This is the whole soft body of a 46 mg robot that walks on glass in 5 mM hydrochloric acid. Two limbs along x walk and two along y steady it.

- Curl toward white light, and stand ready to walk in under 50 mW/cm².
- Enclose 100 loose chains of nickel nanowire, 0.08 × 0.8 mm, all along x and following the surface. Distances run over the top face from the crown:
  - centre: 0.625 mm each way, in five rows;
  - walking limbs: 2.55 to 7.55 mm, in five rows 0.5 mm apart;
  - steadying limbs: 2.25 to 6.75 mm, two abreast, 1.25 mm apart;
  - alternate rows shift 0.15 mm either way along x.
- A field torque of 25 nN·m, spread along a walking limb, must swing it about 7° each way.
- Weigh 1.6 to 1.75 mg under water, including 0.23 mg of nickel.
- Stand over a 3 mm bead; spread out, fit a 20 mm circle.
- 200 a year.

Only a body that bends by itself can answer light without hinges, so this is one film of hydrogel with a bound spiropyran dye; its lit face loses water and shrinks. Silica in the gel brings it to weight.

It is cast between two clear domes round a cross-shaped spacer, and cured by light while a magnet lines up the wires. Cast flat, it would reach only a low arch at the light limit. It therefore rests in an arch 4.95 mm high, with 4.4 mm clear beneath for the bead.

At 0.55 mm thick and 10 kPa, a 7 mm limb turns about 8° under 25 nN·m, and each chain has about 0.23 mm of gel above and below. Limbs are 3 mm wide, which leaves gel outside the outer rows. Because a lit face shrinks both ways, the film follows an oval dome and each limb is cupped. The inside corners have a 0.8 mm radius to spread strain. Edges are square to the film, and the bare ends are the feet.

The part in build123d (millimetres):

```python
"""Gel cross. Centre, legs and arms are one film with edges square to its faces; the bare ends are the feet."""

from functools import cache
from build123d import *

FILM = 0.55
WIDTH = 3.0  # of every limb
TIP_WIDTH = 2.8
TAPER_Z = 2.5  # a limb narrows below this height
ROOT_R = 0.8  # in the four inside corners
LEG_TIP_Z, LEG_TIP_BOW, LEG_TIP_R = 0.19, 0.02, 0.25  # the end's top edge: height, how convex, corner radius
ARM_TIP_Z, ARM_TIP_BOW, ARM_TIP_R = 0.12, 0.3, 0.55
HEIGHT = 4.95
ARCH = [(2.4, 0.35), (4.0, 1.2), (5.4, 2.7), (6.3, 4.7), (6.75, 6.0)]  # top face along a leg: x, drop below the crown
DOME_DEPTH = 6.6  # from the crown to the dome's axis
DOME_OVAL = 0.8  # width to height across the dome: the arms curl tighter than the legs
DOME_SECTIONS = 17
DOME_END = ARCH[-1][0]
BUNDLE_D, BUNDLE_L = 0.08, 0.8
BUNDLE_PITCH = 1.25  # along the wires
ROW_PITCH = 0.5  # across the wires
STAGGER = 0.15  # rows are shifted to and fro along the wires
LEG_ROWS, ARM_ROWS = 5, 10
ALONG_LEG, ACROSS_WIDTH = 5, 2  # bundles in a row
ROOT = 1.75  # from the middle, where the corner blends meet


@cache
def dome():
    """The solid on which the top face of the film lies."""
    half = [(x, DOME_DEPTH - drop) for x, drop in ARCH]
    arch = Spline(*[(-x, r) for x, r in reversed(half)], (0, DOME_DEPTH), *half)
    with BuildPart() as body:
        for k in range(DOME_SECTIONS):
            x, radius, _ = arch @ (k / (DOME_SECTIONS - 1))
            with BuildSketch(Plane((x, 0, HEIGHT - DOME_DEPTH), x_dir=(0, 0, -1), z_dir=(1, 0, 0))):
                Ellipse(radius, DOME_OVAL * radius)
        loft()
    return body.part


@cache
def top_face():
    """The outline of the cross, laid on the dome."""
    top = HEIGHT + FILM
    with BuildPart() as outline:
        # A pair of legs with square ends, and a pair of arms with rounded ones
        for plane, tip_z, bow, radius in (Plane.YZ, LEG_TIP_Z, LEG_TIP_BOW, LEG_TIP_R), (Plane.XZ, ARM_TIP_Z, ARM_TIP_BOW, ARM_TIP_R):
            with BuildSketch(plane) as pair:
                with BuildLine():
                    side = Polyline((0, top), (WIDTH / 2, top), (WIDTH / 2, TAPER_Z))
                    taper = TangentArc(side @ 1, (TIP_WIDTH / 2, tip_z + bow), tangent=(0, -1))
                    TangentArc((0, tip_z), taper @ 1, tangent=(1, 0))
                    mirror(about=Plane.YZ)
                make_face()
                fillet(pair.vertices().group_by(Axis.Y)[0], radius)
            extrude(amount=DOME_END, both=True)
        # The centre, with a radius in each inside corner
        with BuildSketch(Plane.XY.offset(TAPER_Z)) as centre:
            Rectangle(2 * WIDTH, WIDTH)
            Rectangle(WIDTH, 2 * WIDTH)
            fillet(centre.vertices().sort_by_distance((0, 0, 0))[:4], ROOT_R)
        extrude(amount=top - TAPER_Z)
    return (dome().faces().sort_by(SortBy.AREA)[-1] & outline.part).face()


@cache
def line_over(pair, aside):
    """A line of the top face from tip to tip of the legs or of the arms, so far aside of their middle."""
    plane = {"legs": Plane.ZX, "arms": Plane.YZ}[pair]
    return (top_face() & Face(plane.offset(aside))).edge()


def bundle_under(line, run, lengthwise):
    """The place of a bundle midway in the film, so far along a line from its middle, with the line or square to it."""
    at = 0.5 + run / line.length
    normal = top_face().normal_at(line @ at)
    return Plane(line @ at - normal * FILM / 2, z_dir=line % at if lengthwise else normal.cross(line % at)).location


def spread(count, pitch):
    return [(k - (count - 1) / 2) * pitch for k in range(count)]


@cache
def skeleton():
    """All bundles follow the legs: they lie lengthwise in the legs and the centre, and crosswise in the arms."""
    across = spread(ACROSS_WIDTH, BUNDLE_PITCH)
    leg = [ROOT + BUNDLE_L + n * BUNDLE_PITCH for n in range(ALONG_LEG)]
    places = []
    for k, y in enumerate(spread(LEG_ROWS, ROW_PITCH)):
        places += [bundle_under(line_over("legs", y), run + STAGGER * (-1) ** k, True) for run in across + leg + [-run for run in leg]]
    for k in range(ARM_ROWS):
        run = ROOT + (k + 1) * ROW_PITCH
        places += [bundle_under(line_over("arms", x + STAGGER * (-1) ** k), way * run, False) for x in across for way in (1, -1)]
    return places


def make_nanowire_bundle():
    with BuildPart() as bundle:
        Cylinder(BUNDLE_D / 2, BUNDLE_L)
    return bundle.part


with BuildPart() as cross:
    thicken(top_face(), amount=-FILM)
    with Locations(*skeleton()):
        add(make_nanowire_bundle(), mode=Mode.SUBTRACT)

result = cross.part
```
